Wet litter sticks to the floor of a litter box's drum, so the bed gets a replaceable lining, 50,000 a year. It lies in the lower half of a barrel whose inside has a radius of 253.7 mm at the middle, curves at 497 mm lengthwise, and closes in shoulders of 134 mm radius. Nine screw studs, 6.4 mm across, stand 8 mm up from the shell. Measured from the drum's middle to the side and rearward, they are at (0, 190.5), (±140, 145), (±181, 25), (±163, −116) and (±42, −187). They hold a frame 2.6 mm thick against the lining's inner side. The frame's top edge is 176 mm below the axis at the middle and rises outward on a 1,200 mm radius. Its outer corner is cut off upright, so its face meets the lining only from 1.1 mm (at the sides) to 1.4 mm (front and rear) further down. At the rear stud a tab 25 mm wide rises from the frame to 168 mm below the axis. A ledge 5.5 mm high and 168 mm long runs from front to rear, 149 mm to the right. Claws, urine and a full turn upside down must not get litter behind the lining.

Silicone releases caked litter, ignores urine and can be peeled out and washed. I press it 2 mm thick to the barrel's own shape, so it lies flat without glue.

The rim is what keeps litter out as the drum goes over. It ends in a bead 3 mm high that lies over the frame's edge, so the lining cannot be pulled out from behind the frame. The bead breaks off for about 26.5 mm at the frame's tab, where the rear stud holds the lining. Clamping the whole rim would need stiff parts and many screws. Instead a ridge 0.3 mm high and 0.7 mm wide, measured upright (0.8 to 1.1 mm along the skin), runs along the back, just below the rim, and only this is squeezed between frame and shell. I estimate 400 N for its whole length, or about 45 N a screw; how well it seals is to be tested. The ridge lies between 6.5 and 7.2 mm below the rim, where the frame's face backs its whole width. If it were 1.5 mm higher, at the sides only about 0.2 mm of its 1.1 mm width would lie opposite that face, and the rest could push the lining into the gap at the frame's cut corner, so the squeeze would fall short of that estimate.

The nine studs pass through snug holes, which also locate the lining. A fold with 0.5 mm of room passes over the ledge, so the rubber isn't stretched there.

The part in CadQuery (millimetres):

```python
"""Liner. Its rim ends in a bead that hooks over the frame; only the narrow ridge on its back is squeezed, by about 400 N in all."""

from functools import cache
from math import acos, cos, radians, sin, sqrt, tan
import cadquery as cq

DRUM_R = 256.5
CROWN_R, SHOULDER_R, BLEND = 500, 137, 13.5
SHOULDER_Y = (CROWN_R - SHOULDER_R) * sin(radians(BLEND))
SHOULDER_X = DRUM_R - CROWN_R + (CROWN_R - SHOULDER_R) * cos(radians(BLEND))
SHELL = 2.8
LINER, LINER_TOP, LINER_SWEEP = 2, -173, 1200  # its rim rises toward the sides on that radius
FRAME = 2.6
TAB_W = 25
TAB_H = 5
FRAME_IN = SHELL + LINER + FRAME
BEAD, RIDGE, RIDGE_DROP = 3, 0.3, (6.5, 7.2)  # the liner's bead over the frame, and the sealing ridge on its back, clear of the frame's cut corner
NOSE, STUD_H = (-42, -187), 8
STUDS = [(0, 190.5), *((s * x, y) for s in (-1, 1) for x, y in ((140, 145), (181, 25), (163, -116), NOSE))]
SIEVE_X = 150
LEDGE_Y, LEDGE_H = 84, 5.5  # half the length, and the height, of the ledge under the liner
BOSS = {2.2: 5, 2.9: 6.4, 3.5: 7.6}
DOWN = (0, 0, -1)
REAR = (0, 1, 0)


def rod(at, way, d, length, draft):
    """A round boss or hole, d across at its start, that grows by its draft along way."""
    return cq.Solid.makeCone(d / 2, d / 2 + length * tan(radians(draft)), length, cq.Vector(*at), cq.Vector(*way))


def rib(at, way, along, long, thick, length, draft=0.6):
    """A flat rib with its crest, long x thick, at at; it thickens along way toward its root."""
    grow = 2 * length * tan(radians(draft))
    return (
        cq.Workplane(cq.Plane(at, along, way))
        .rect(long, thick)
        .workplane(offset=length)
        .rect(long + grow, thick + grow)
        .loft(ruled=True)
    )


def drum_y(r, inset=0.0):
    return SHOULDER_Y + sqrt((SHOULDER_R - inset) ** 2 - (r - SHOULDER_X) ** 2)


def drum_r(y, inset=0.0):
    if abs(y) < SHOULDER_Y + (SHOULDER_R - inset) * sin(radians(BLEND)):
        return DRUM_R - CROWN_R + sqrt((CROWN_R - inset) ** 2 - y ** 2)
    return SHOULDER_X + sqrt((SHOULDER_R - inset) ** 2 - (abs(y) - SHOULDER_Y) ** 2)


def stud_z(x, y):
    """How far from the seam's plane a stud in the shell ends."""
    return sqrt(drum_r(y, SHELL) ** 2 - x ** 2) - STUD_H


@cache
def barrel(inset):
    """All that lies within the drum's skin, inset from it."""
    def shoulder(angle, end):
        return (SHOULDER_X + (SHOULDER_R - inset) * cos(angle), end * (SHOULDER_Y + (SHOULDER_R - inset) * sin(angle)))
    r = SHOULDER_X + 5
    y = drum_y(r, inset)
    first, last = radians(BLEND), acos((r - SHOULDER_X) / (SHOULDER_R - inset))
    middle = (first + last) / 2
    return (
        cq.Workplane("XY")
        .moveTo(0, -y)
        .lineTo(r, -y)
        .threePointArc(shoulder(middle, -1), shoulder(first, -1))
        .threePointArc((DRUM_R - inset, 0), shoulder(first, 1))
        .threePointArc(shoulder(middle, 1), (r, y))
        .lineTo(0, y)
        .close()
        .revolve(360, (0, 0), (0, 1))
    )


def ledge(side, grow=0.0):
    """The shell's ledge under the liner (side -1), or the same one in the drum's upper half (side 1)."""
    wall = rib((-side * (SIEVE_X - 1.1), 0, side * 180), (0, 0, side), REAR, 2 * (LEDGE_Y + grow), 1.3 + 2 * grow, 34, 0.55)
    return wall.intersect(barrel(SHELL / 2)).cut(barrel(SHELL + LEDGE_H + grow))


def over_liner(drop=0.0):
    """All that lies above the liner's rim, or above a line so much lower."""
    return cq.Workplane("XZ", origin=(0, 300, LINER_TOP + LINER_SWEEP)).circle(LINER_SWEEP + drop).extrude(600)


def frame_tab(grow=0.0):
    return rib((*STUDS[0], LINER_TOP + TAB_H), DOWN, REAR, 100, TAB_W + 2 * grow, TAB_H + BEAD + 2, 5)


bead = over_liner(BEAD).intersect(barrel(SHELL + LINER / 2)).cut(barrel(FRAME_IN)).cut(frame_tab(0.2))
ridge = (
    over_liner(RIDGE_DROP[1])
    .cut(over_liner(RIDGE_DROP[0]))
    .intersect(barrel(SHELL - RIDGE))
    .cut(barrel(SHELL + LINER / 4))
)

liner = barrel(SHELL).cut(barrel(SHELL + LINER))
# Bead, ridge and the fold over the shell's ledge
liner = liner.union(bead).union(ridge).union(ledge(-1, 0.5 + LINER).intersect(barrel(SHELL + LINER / 2)))
liner = liner.cut(over_liner()).cut(ledge(-1, 0.5))
for x, y in STUDS:
    liner = liner.cut(rod((x, y, -stud_z(x, y)), DOWN, BOSS[2.9], 20, 1))

result = liner
```
